This part sits in the mouth of a fire nozzle and turns the water outward into a 120 degree fog. Sixty a year.

The datum is the shoulder of the central stem, with distances along the flow. The stem is 18 mm in diameter up to the shoulder. Beyond it an M12 thread runs from 3.5 to 19 mm. The nozzle's bore is 65 mm; from −1.5 to +4 mm it flares to 84 mm at the fog's own angle.

A sleeve with an 88 mm bore slides forward around your part to gather the fog into a jet. It must not throttle the flow.

The gap between your part and the flare meters the water: 80 L/s with 0.8 MPa behind it. The part must come off from the front with a spanner so that grit can be cleared.

At 0.8 MPa the water runs at 40 m/s, so 80 L/s need at least 2,000 mm². The side that meets the water is a cone of 120 degrees, parallel to the flare. It starts at 26 mm diameter. Right on the shoulder it would leave an 11 mm gap, and a ring at the throat of π × (32.5 + 27) × 11 = 2,060 mm². That leaves 3% for losses, which is too little: at the sharp edge between bore and flare the stream breaks away and narrows, and such a ring passes some 75 to 90% of the ideal flow. Such a part would give about 62 to 74 L/s, not 80.

So the cone stands forward on a 26 mm neck, drawn 1.1 mm long. The gap is then 12 mm and the ring π × (32.5 + 26.5) × 12 = 2,220 mm². That passes 80 L/s if the ring gives 90% of the ideal flow, but only 67 L/s if it gives 75%. Turn the cone of the first part back in steps until 80 L/s are measured with 0.8 MPa behind it; the batch takes the neck found so. At 75% that is a neck of 4.4 mm and a ring of 2,680 mm²: 0.75 × 2,680 mm² × 40 m/s = 80 L/s.

The cone ends at 65 mm. Inside the 88 mm sleeve that leaves 2,760 mm², more than the metering gap even at its widest, 2,680 mm². A 70 mm end would leave only 2,230 mm², and the sleeve could take over the metering.

Pressure on the 65 mm bore pushes with at most 2.7 kN. Some 15 mm of M12 thread carry that at about 10 MPa in shear. Nothing in the part's shape locks this thread, and a baffle that works loose is shot out with the jet. So it goes onto a clean, dry thread with medium threadlocker, renewed at each fitting and left to cure before water is let through; a spanner still breaks it.

A 30 mm boss with 24 mm flats faces forward for the spanner. The part is turned from 6061 bar. Gritty water at this speed will wear it, so it is made to be replaced.

The model, in build123d:

```python
"""Baffle. Its cone and the nozzle's flare leave a ring of 2,220 mm2 that meters the water, as a fog until the sleeve comes forward and gathers it.
Z runs along the flow; the stem's shoulder, the datum, lies at z = 301 (BAFFLE_S). The M12 thread takes medium threadlocker."""

import math
from build123d import *

SIDES = (-1, 1)
BAFFLE_S = 301
BAFFLE_D = 65
BAFFLE_NECK = 1.1  # the first part's cone is turned back, to 4.4 at most, until 80 L/s pass at 0.8 MPa; the batch takes that size
FOG_ANGLE = 120


def tan(degrees):
    return math.tan(math.radians(degrees))


def outline(points, plane=Plane.XY):
    """A sketch through the corners (x, y), or (x, y, radius) where one is rounded."""
    if sum(a[0] * b[1] - b[0] * a[1] for a, b in zip(points, [*points[1:], points[0]])) < 0:
        points = points[::-1]
    face = Face(Wire.make_polygon([p[:2] for p in points]))
    for x, y, radius in (p for p in points if len(p) > 2):
        face = face.fillet_2d(radius, [face.vertices().sort_by_distance((x, y, 0))[0]])
    return plane * face


def oblong(x0, x1, y0, y1, radius=0, plane=Plane.XY):
    return outline([(x, y, radius)[:3 if radius else 2] for x, y in ((x0, y0), (x1, y0), (x1, y1), (x0, y1))], plane)


def profile(points):
    """The half section of a turned piece through (diameter, z), or (diameter, z, chamfer)."""
    corners = []
    for before, here, after in zip([points[-1], *points], points, [*points[1:], points[0]]):
        at = Vector(here[0] / 2, here[1])
        ways = [(Vector(p[0] / 2, p[1]) - at).normalized() * here[2] for p in (before, after)] if len(here) > 2 else [Vector()]
        corners += [((at + way).X, (at + way).Y) for way in ways]
    return outline(corners, Plane.XZ)


def cut(faces, depth):
    """Takes sketches out of the piece, from their plane along its normal."""
    add([Solid.extrude(f, f.normal_at() * depth) for f in faces], mode=Mode.SUBTRACT)


def flats(across, z0, z1):
    """Two spanner flats that face along Y."""
    cut([oblong(-100, 100, s * across / 2, s * 100, plane=Plane.XY.offset(z0)) for s in SIDES], z1 - z0)


def fog_rise(widening):
    """The length of a cone at the fog's angle that widens by so much."""
    return widening / 2 / tan(FOG_ANGLE / 2)


with BuildPart() as baffle:
    revolve(profile([(12, BAFFLE_S), (26, BAFFLE_S), (26, BAFFLE_S + BAFFLE_NECK),
                     (BAFFLE_D, BAFFLE_S + BAFFLE_NECK + fog_rise(BAFFLE_D - 26)), (BAFFLE_D, BAFFLE_S + 18, 1), (30, BAFFLE_S + 18),
                     (30, BAFFLE_S + 28, 1), (12, BAFFLE_S + 28)]), Axis.Z)
    flats(24, BAFFLE_S + 19, BAFFLE_S + 28)

result = baffle.part
```
